Operators lead a robot by its camera frame, one hand on each side. This part is what they hold, and it also joins the frame's two bars. Heights run from the lower bar's top face.

- The bars lie 136 mm apart.
- Lower bar: an M6 screw comes up on the axis and reaches 12 mm high.
- Upper bar: an M6 screw comes down on the axis to 117 mm. It threads into a loose cross nut, 9.9 mm in diameter, whose axis lies at 124 mm. The nut must slide in from the side.
- A rubber grip, 105 mm long with a 21 mm bore, is pushed on from below and must not creep upward or turn easily.
- A hand pulls with 80 N in any direction. The frame and camera weigh 2.5 kg.
- It must be possible to hold the part still while its screws are tightened.
- Two per robot, 3,000 a year.

Everything but the nut's hole and the spanner's lies on one axis, so the handle is turned from aluminium 6061-T6 bar, cross drilled and anodised black.

The lower 105 mm is 22 mm thick: the grip's 21 mm bore stretches over it and holds by friction. Above, a 30 mm head, 31 mm long, forms the shoulder that stops the grip.

Even if the upper joint carried the whole pull, the top of the 22 mm section would lie about 53 mm from the middle of the hand. Bending there is 80 × 53 = 4.2 N·m, or 4 MPa, and the drilled head sees little more.

The bottom has an M6 thread 17 mm deep for a screw that enters 12 mm. The top has a 6.6 mm hole, 26 mm deep, so the screw's tip runs free beyond the nut. The nut's 10 mm hole crosses the head 12 mm below the top. A 4 mm hole, 5 mm deep in the side of the head, takes a pin spanner, so the handle can be held without gripping the rubber.

The part in FreeCAD (millimetres):

```python
"""Handle."""

import math
import FreeCAD as App
import Part
from FreeCAD import Vector

CLEARANCE = {2: 2.4, 2.5: 2.9, 3: 3.4, 4: 4.5, 5: 5.5, 6: 6.6, 10: 11}
HANDLE, HANDLE_D, HANDLE_HEAD, HANDLE_CORE = 136, 30, 31, 22
SPANNER_HOLE, SPANNER_DEPTH, SPANNER_DROP, SPANNER_ANGLE = 4, 5, 25, 200  # for a pin spanner, in the handle's head
BARREL_NUT_D = 10
BARREL_NUT_DROP = 12


def polar(radius, angle):
    return radius * math.cos(math.radians(angle)), radius * math.sin(math.radians(angle))


def corners(profile):
    """Points in the XZ plane of a closed profile given as (diameter, z) or (diameter, z, chamfer)."""
    plain, points = [Vector(p[0] / 2, 0, p[1]) for p in profile], []
    for k, p in enumerate(plain):
        if len(profile[k]) > 2:
            points += [p + (q - p).normalize() * profile[k][2] for q in (plain[k - 1], plain[(k + 1) % len(plain)])]
        else:
            points.append(p)
    return points


def half_section(profile):
    points = corners(profile)
    return Part.Face(Part.makePolygon(points + points[:1]))


def radial_hole(radius, angle, z, d, depth):
    """Hole from a round face towards the axis, starting 1 mm outside the face."""
    return Part.makeCylinder(d / 2, depth + 1, Vector(*polar(radius + 1, angle), z), Vector(*polar(-1, angle), 0))


HANDLE_PROFILE = [(0, 0), (HANDLE_CORE, 0, 1), (HANDLE_CORE, HANDLE - HANDLE_HEAD), (HANDLE_D, HANDLE - HANDLE_HEAD), (HANDLE_D, HANDLE, 1), (0, HANDLE)]

handle = half_section(HANDLE_PROFILE).revolve(Vector(0, 0, 0), Vector(0, 0, 1), 360)
handle = handle.cut(Part.makeCylinder(6 / 2, 17))
handle = handle.cut(Part.makeCylinder(CLEARANCE[6] / 2, 26, Vector(0, 0, HANDLE - 26)))
handle = handle.cut(radial_hole(HANDLE_D / 2, 0, HANDLE - BARREL_NUT_DROP, BARREL_NUT_D, HANDLE_D + 1))
handle = handle.cut(radial_hole(HANDLE_D / 2, SPANNER_ANGLE, HANDLE - SPANNER_DROP, SPANNER_HOLE, SPANNER_DEPTH))

result = handle
Part.show(result)
```
